On top of a robot's elbow a heavy cable sleeve, 50 mm thick, passes close to some water hoses and would rub on them as the arm moves. A post already stands between the two. I need something on its end that the sleeve cannot slip past.

Zero is the end face of the post, 60 mm above the casting. The post is a 13 mm hexagon with an M8 thread, 16 mm deep, in its end. Nothing else limits the space nearby. Allow 50 N from the sleeve at the outer edge, in any direction, since the sleeve shifts with every move. Sparks and oily dust are normal there. One per robot, 300 robots a year.

The sleeve can come from any side, so the part is a disc, which needs no setting when it is screwed on. At 70 mm across it is wider than the 50 mm sleeve and stands 28 mm out from the post's flats.

I cut it by laser from 3 mm DC01. With 50 N at the edge, the bending beside the post is about 1.43 N m. It gathers where the post holds the disc, so I count only a strip as wide as the post, 13 mm: that makes 73 MPa, about half of the 140 MPa at which the softest DC01 yields. A 9 mm hole in the middle takes one M8 screw. The edge is tumbled, then powder-coated black, so that it does not cut the sleeve.

CAD program (FreeCAD, mm):

```python
"""Hose guard."""

import FreeCAD as App
import Part
from FreeCAD import Vector

CLEAR = {3: 3.4, 4: 4.5, 5: 5.5, 6: 6.6, 8: 9, 10: 11, 12: 13.5, 16: 17.5, 20: 22}  # ISO 273
SHEET_T = 3
GUARD_D = 70


def hose_guard_flat():
    outer = Part.Wire(Part.makeCircle(GUARD_D / 2))
    hole = Part.Wire(Part.makeCircle(CLEAR[8] / 2))
    return Part.Face(outer).cut(Part.Face(hole)).Faces[0]


flat = hose_guard_flat()
t = SHEET_T

part = flat.extrude(Vector(0, 0, t))

result = part
Part.show(result)
```
